- Backs up a bracket plate that stands out square from a beam's side and holds a shock absorber. Two are used behind each plate.
- Datum: the corner where the plate's rear face meets the beam. The plate reaches 95 mm out, is 110 mm high and 20 mm thick.
- The absorber's axis is 55 mm out, at mid-height. Its body is 45 mm in diameter and runs on behind the plate, with a lock nut 55 mm across flats.
- Load: 17 kN along that axis, toward the rear, when the machine hits its end stop.
- Yearly need 160; indoors, painted.

At the beam the blow makes 17 kN x 55 mm = 935 N m. The 20 mm plate alone would take it at 127 MPa, right in its weld. Two triangles behind it, each 10 mm thick and 100 mm long at the beam, would carry the same moment over 92 mm of seam at 33 MPa.

They stand on the rear side, so the blow presses them instead of tearing at their seams. Centred 45 mm above and below the axis, they leave 80 mm between them, enough for the nut's 64 mm corners to turn.

Each rises 85 mm along the plate and ends 10 mm before its edge. They are laser-cut from S235 and welded in. An 8 mm clip clears the corner seam, and 6 mm blunt tips take the weld.

CAD program (CadQuery, mm):

```python
"""Buffer gusset."""

import cadquery as cq

GUSSET_T = 10
GUSSET_TOE = 6
BUFFER_PLATE_L = 95
BUFFER_GUSSET_L = 100
length = BUFFER_GUSSET_L
height = BUFFER_PLATE_L - GUSSET_T
t = GUSSET_T
toe = GUSSET_TOE
top = None
clip = 8

result = (
    cq.Workplane("XY")
    .polyline([(clip, 0), (length, 0), (length, toe), (top or toe, height), (0, height), (0, clip)])
    .close()
    .extrude(t)
)
```
